- Work surface of an outdoor robot cart. x from the centre line, y from the rear face.
- Lies on a 410 × 440 mm frame of slotted rails, 30 mm wide all round.
- A mast with brackets occupies the front rail within x ±80. Corner guards cover 22 mm triangles at the corners.
- A 310 × 194 mm laptop stands on pads over y 80 to 274 and draws air from below.
- M4 fixings over rails: (166, 15), (−190, 342), (−3, 15), (45, 15).
- M4 fixings over open space: (120, 61), (−144, 388), (±23, 370), (21, 62).
- An M6 antenna stud at (−120, 15). Leads pass at (−147, 57) and (−100, 355), in 32 mm grommet holes.
- Load: 5 kg of sensors near (90, 350), at up to 3 g.
- One per cart, ten carts a year.

Nine M4 fixings land in two kinds of place. Over a rail a plain 4.5 mm hole is enough, because a slot nut waits below. Over open space nobody can hold a nut, so those five holes are 5.4 mm for self-clinching nuts.

The sheet is flat 1.9 mm 5052, laser-cut, drilled for the clinch nuts and anodised. At 3 g the payload presses with 150 N. Taken as a strip 150 mm wide between the front rail and the laptop's opening, spanning 350 mm, the sheet sees about 107 MPa. It will flex, but not yield.

Edges sit 2 mm inside the frame, and the corners are cut at 45° to clear the guards. A notch within x ±82 lets the mast stand on its rail.

Under the laptop a 221 × 168 mm window lets air in and leaves sheet for the pads. Six M6 screws hold the deck to the rails.

The model, in CadQuery:

```python
"""Top deck."""

import math
import cadquery as cq

SHEET = 1.9
CLEAR = {3: 3.4, 4: 4.5, 5: 5.5, 6: 6.6, 8: 9}
CLINCH_HOLE = 5.4  # self-clinching nut M4
PROFILE = 30
HALF = PROFILE / 2
BRACKET = 28
WIDTH = 410
LENGTH = 440
SIDE = WIDTH / 2
INSIDE = WIDTH / 2 - PROFILE
POST_X, REAR_Y, FRONT_Y = SIDE - HALF, HALF, LENGTH - HALF
GUARD_CAP = 22
GROMMET_HOLE = 32
TOP_DECK_INSET = 2
TOP_DECK_SCREWS = [(s * x, y) for s in (-1, 1) for x, y in ((82, REAR_Y), (POST_X, 120), (120, FRONT_Y))]
TOP_DECK_GROMMETS = [(-147, 57), (-100, 355)]
WINDOW_X, WINDOW_Y, WINDOW_R = (-95, 126), (92, 260), 10  # lets cooling air reach the laptop's underside
MAST_X = 37
MAST_NOTCH = MAST_X + HALF + BRACKET + 2
STOP_BOXES = [(143, 38, 0), (-167, 365, 90)]  # x, y, turn
STOP_FIX = 23
CUP_AT = (21, 32)
CUP_RAIL_SCREWS = [(s * 24, REAR_Y - CUP_AT[1]) for s in (-1, 1)]
CUP_DECK_SCREW = (0, 30)
ANTENNA_X = -120
IMU_AT = (0, 370)
IMU_EARS = 46


def window(across, along, radius):
    """An opening between two values of x and two of y."""
    return (
        cq.Workplane("XY")
        .moveTo(sum(across) / 2, sum(along) / 2)
        .rect(across[1] - across[0], along[1] - along[0])
        .extrude(SHEET, both=True)
        .edges("|Z")
        .fillet(radius)
    )


def mirrored(right_half):
    """An outline that is symmetric about x = 0."""
    return [*right_half, *((-x, y) for x, y in reversed(right_half))]


def polar(radius, angles):
    return [(radius * math.cos(math.radians(a)), radius * math.sin(math.radians(a))) for a in angles]


def ears(centre, spacing):
    """Two points either side of a centre, which may name a turn after its x and y."""
    turn = centre[2] if len(centre) > 2 else 0
    return moved(polar(spacing / 2, (turn + 180, turn)), centre)


def moved(points, by):
    return [(x + by[0], y + by[1]) for x, y in points]


STOP_SCREWS = [p for x, y, turn in STOP_BOXES for p in moved(polar(STOP_FIX * math.sqrt(2), (turn - 45, turn + 135)), (x, y))]
STOP_SCREWS_ON_RAILS = [(x, y) for x, y in STOP_SCREWS if abs(x) > INSIDE or y < PROFILE]
STOP_SCREWS_ON_DECK = [p for p in STOP_SCREWS if p not in STOP_SCREWS_ON_RAILS]
RAIL_FIXINGS, DECK_FIXINGS = STOP_SCREWS_ON_RAILS + moved(CUP_RAIL_SCREWS, CUP_AT), STOP_SCREWS_ON_DECK + ears(IMU_AT, IMU_EARS)
TOP_DECK_CLINCHES = DECK_FIXINGS + moved([CUP_DECK_SCREW], CUP_AT)

edge, rear, front, corner = SIDE - TOP_DECK_INSET, TOP_DECK_INSET, LENGTH - TOP_DECK_INSET, GUARD_CAP
notch = LENGTH - PROFILE - 1
outline = mirrored([(edge - corner, rear), (edge, rear + corner), (edge, front - corner), (edge - corner, front), (MAST_NOTCH, front), (MAST_NOTCH, notch)])
deck = (
    cq.Workplane("XY")
    .polyline(outline)
    .close()
    .extrude(SHEET)
    .edges("|Z")
    .fillet(2)
    .faces(">Z")
    .workplane(origin=(0, 0, SHEET))
    .pushPoints([*TOP_DECK_SCREWS, (ANTENNA_X, REAR_Y)])
    .hole(CLEAR[6])
    .pushPoints(TOP_DECK_GROMMETS)
    .hole(GROMMET_HOLE)
    .pushPoints(TOP_DECK_CLINCHES)
    .hole(CLINCH_HOLE)
    .pushPoints(RAIL_FIXINGS)
    .hole(CLEAR[4])
    .cut(window(WINDOW_X, WINDOW_Y, WINDOW_R))
)

result = deck
```
